This beam joins the two end heads of a small linear axis and carries its guide rail. Heights are from the underside, widths from the centre plane.

- Length 410 mm; other lengths to order.
- Rail: 15 mm wide, seated at 25.3 mm. Seven M4 screws at 60 mm pitch enter slot-5 nuts, 8 mm wide and 4.5 mm deep with their sprung ball, shoulders at 22.8 mm.
- A ball block, 34 mm wide and carrying 10 kg, travels above 29.4 mm. The carriage passes over at 43.5 mm.
- A belt, 16 mm wide, returns inside at 10.7 to 13.4 mm.
- Each head: two M5 screws at ±12 mm, height 24.7 mm, reaching 13.5 mm in; two 3 x 8 mm dowels at ±13 mm, height 10.2 mm, standing 3 mm out.
- The heads press on the ends with up to 1,160 N.
- M5 hammer nuts (10 x 5.8 x 3.1 mm) must drop in below and at both sides.
- The heads have a 3 x 3 mm groove for limit switches in each side, centred at 38.5 mm, which must run on along the beam.
- Indoors; 600 a year.

Everything except the end holes runs the full length, so the part is an extrusion in 6063-T6, sawn to the length ordered. Inner walls are 1.6 mm.

The rail needs a truer seat than a die gives. Its recess is therefore extruded with stock and milled to 15.1 mm wide and 3.5 mm deep, with the nut slot below it. The floor beside the rail is at 28.8 mm, 0.6 mm under the ball block. Side walls 4.5 mm thick rise to 42.5 mm, 1 mm clear of the block on each side and 1 mm below the carriage.

The belt's channel is 20 mm wide with its floor at 8.1 mm, which leaves 2.6 mm under the belt. The M5 ports are extruded open at core size and tapped 15 mm deep. The dowel holes are reamed for a press fit.

Three T-slots with 6 mm mouths and 10.5 mm of room let the hammer nuts drop in and turn anywhere. A 3 x 3 mm groove runs along each side wall.

CAD program (CadQuery, mm):

```python
"""Profile."""

import cadquery as cq

WIDTH = 45
STROKE = 300  # from buffer to buffer
EDGE = 0.5  # lead-in chamfer of the rail's recess
LEAD = 0.3  # lead-in at small holes
M5 = 5
M5_PITCH = 0.8
M5_CORE = M5 - M5_PITCH
SLOT_MOUTH = 6
SLOT_LIP = 2
SLOT_ROOM = 10.5
SLOT_DEPTH = 6.5
DIE_R = 0.4  # usual corner radius of the extrusions
RAIL_WIDTH = 15
RAIL_HEIGHT = 16.2
RAIL_TOP_Z = 41.5
RAIL_SEAT_Z = RAIL_TOP_Z - RAIL_HEIGHT
NUT_THICK = 3.7
NUT_BALL_OUT = 0.8
NUT_MOUTH, NUT_LIP, NUT_ROOM = 5, 2.5, 8.4  # their slot
NUT_DEPTH = NUT_LIP + NUT_THICK + NUT_BALL_OUT
CARRIAGE_LENGTH = 100
BUFFER_HEIGHT = 5
PROFILE_LENGTH = STROKE + CARRIAGE_LENGTH + 2 * BUFFER_HEIGHT
PROFILE_HEIGHT = 42.5
SIDE_WALL = 4.5
SHOULDER_Z = RAIL_SEAT_Z + 3.5  # floor beside the rail, under the ball block
RECESS = RAIL_WIDTH + 0.1
SIDE_SLOT_Z = 18
GROOVE_Z, GROOVE_WIDTH, GROOVE_DEPTH = 38.5, 3, 3  # switch groove, which runs on into the heads
WEB = 1.6  # inner walls
SKIN = 2  # outer walls
RETURN_WIDTH = 20  # channel of the belt's return run
PORT_X, PORT_Z = 12, 24.7  # screw ports
HOLLOW_Z = PORT_Z - M5 / 2 - WEB  # roof of the hollow beside the nut slot
PORT_SLIT, PORT_THREAD = 2.2, 15
DOWEL_D, DOWEL_LENGTH, DOWEL_PROUD, DOWEL_X, DOWEL_Z = 3, 8, 3, 13, 10.2
DOWEL_PRESS = 0.02
REAM_STOCK, REAM_RUN_OUT = 0.2, 0.5  # the drilled hole is so much narrower and deeper
SIDES = (-1, 1)


def t_slot():
    """A T-slot's section, opening toward -y at the origin, with rounded lips."""
    room, mouth = SLOT_ROOM / 2, SLOT_MOUTH / 2
    right = [(room, -SLOT_LIP), (room, 0), (mouth, 0), (mouth, SLOT_LIP), (room, SLOT_LIP), (room, SLOT_DEPTH)]
    left = [(-x, y) for x, y in reversed(right)]
    return cq.Sketch().polygon(right + left + right[:1]).vertices().fillet(DIE_R)


half = WIDTH / 2
half_length = PROFILE_LENGTH / 2
floor = SLOT_DEPTH + WEB
inner = half - SLOT_DEPTH - WEB
slot_side = SLOT_ROOM / 2 + WEB
nut_side, nut_floor = NUT_ROOM / 2 + WEB, RAIL_SEAT_Z - NUT_DEPTH - WEB
boss_top = DOWEL_Z + DOWEL_D / 2 + WEB

# one half of the section, mirrored
profile = (
    cq.Workplane("XZ")
    .polyline([
        (0, 0), (half, 0), (half, GROOVE_Z - GROOVE_WIDTH / 2), (half - GROOVE_DEPTH, GROOVE_Z - GROOVE_WIDTH / 2),
        (half - GROOVE_DEPTH, GROOVE_Z + GROOVE_WIDTH / 2), (half, GROOVE_Z + GROOVE_WIDTH / 2), (half, PROFILE_HEIGHT),
        (half - SIDE_WALL, PROFILE_HEIGHT), (half - SIDE_WALL, SHOULDER_Z), (0, SHOULDER_Z),
    ])
    .close()
    .extrude(half_length, both=True)
    # the belt's return channel, opening upward on each side of the nut slot
    .polyline([
        (0, floor), (RETURN_WIDTH / 2, floor), (RETURN_WIDTH / 2, boss_top), (inner, boss_top), (inner, HOLLOW_Z),
        (nut_side, HOLLOW_Z), (nut_side, nut_floor), (0, nut_floor),
    ])
    .close()
    .extrude(half_length, both=True, combine="cut")
    # the corner chamber
    .polyline([
        (slot_side, SKIN), (half - SKIN, SKIN), (half - SKIN, SIDE_SLOT_Z - slot_side),
        (half - SLOT_DEPTH + DIE_R, SIDE_SLOT_Z - slot_side), (half - SLOT_DEPTH + DIE_R, floor + DIE_R),
        (inner, SLOT_DEPTH), (slot_side, SLOT_DEPTH),
    ])
    .close()
    .extrude(half_length, both=True, combine="cut")
    .edges("|Y and (not <X)")
    .fillet(DIE_R)
    .mirror("YZ", union=True)
)

# T-slots in the sides and underneath
side_slots = [
    t_slot().moved(cq.Location(cq.Vector(side * half, SIDE_SLOT_Z, 0), cq.Vector(0, 0, 1), side * 90))
    for side in SIDES
]
profile = profile.cut(cq.Workplane("XZ").placeSketch(t_slot(), *side_slots).extrude(half_length, both=True))

# open screw ports at the M5 core size
ports = (
    cq.Workplane("XZ")
    .pushPoints([(side * PORT_X, PORT_Z) for side in SIDES])
    .circle(M5_CORE / 2)
    .extrude(half_length, both=True)
)
slits = (
    cq.Workplane("XZ")
    .pushPoints([(side * PORT_X, PORT_Z + M5 / 2) for side in SIDES])
    .rect(PORT_SLIT, M5)
    .extrude(half_length, both=True)
)
profile = profile.cut(ports).cut(slits)

# the rail's recess, with a lead-in for the rail
recess = (
    cq.Workplane("XZ")
    .polyline([
        (-RECESS / 2, RAIL_SEAT_Z), (RECESS / 2, RAIL_SEAT_Z), (RECESS / 2, SHOULDER_Z - EDGE),
        (RECESS / 2 + EDGE, SHOULDER_Z), (RECESS / 2 + EDGE, RAIL_TOP_Z), (-RECESS / 2 - EDGE, RAIL_TOP_Z),
        (-RECESS / 2 - EDGE, SHOULDER_Z), (-RECESS / 2, SHOULDER_Z - EDGE),
    ])
    .close()
    .extrude(half_length, both=True)
)
profile = profile.cut(recess)

# slot for the rail's nuts
nut_room = (
    cq.Workplane("XY", origin=(0, 0, RAIL_SEAT_Z - NUT_DEPTH))
    .box(NUT_ROOM, PROFILE_LENGTH, NUT_DEPTH - NUT_LIP, centered=(True, True, False))
    .edges("|Y")
    .fillet(DIE_R / 2)
)
nut_mouth = (
    cq.Workplane("XY", origin=(0, 0, RAIL_SEAT_Z - NUT_DEPTH))
    .box(NUT_MOUTH, PROFILE_LENGTH, RAIL_HEIGHT, centered=(True, True, False))
)
profile = profile.cut(nut_room).cut(nut_mouth)

for end in ("<Y", ">Y"):
    profile = (
        profile.faces(end)
        .workplane(origin=(0, 0, 0))
        .pushPoints([(side * PORT_X, PORT_Z) for side in SIDES])  # M5 for the head screws
        .hole(M5, PORT_THREAD)
        .pushPoints([(side * DOWEL_X, DOWEL_Z) for side in SIDES])
        .cskHole(DOWEL_D - DOWEL_PRESS, DOWEL_D + 2 * LEAD, 90, DOWEL_LENGTH - DOWEL_PROUD)
        .pushPoints([(side * DOWEL_X, DOWEL_Z) for side in SIDES])
        .hole(DOWEL_D - REAM_STOCK, DOWEL_LENGTH - DOWEL_PROUD + REAM_RUN_OUT)
    )

result = profile
```
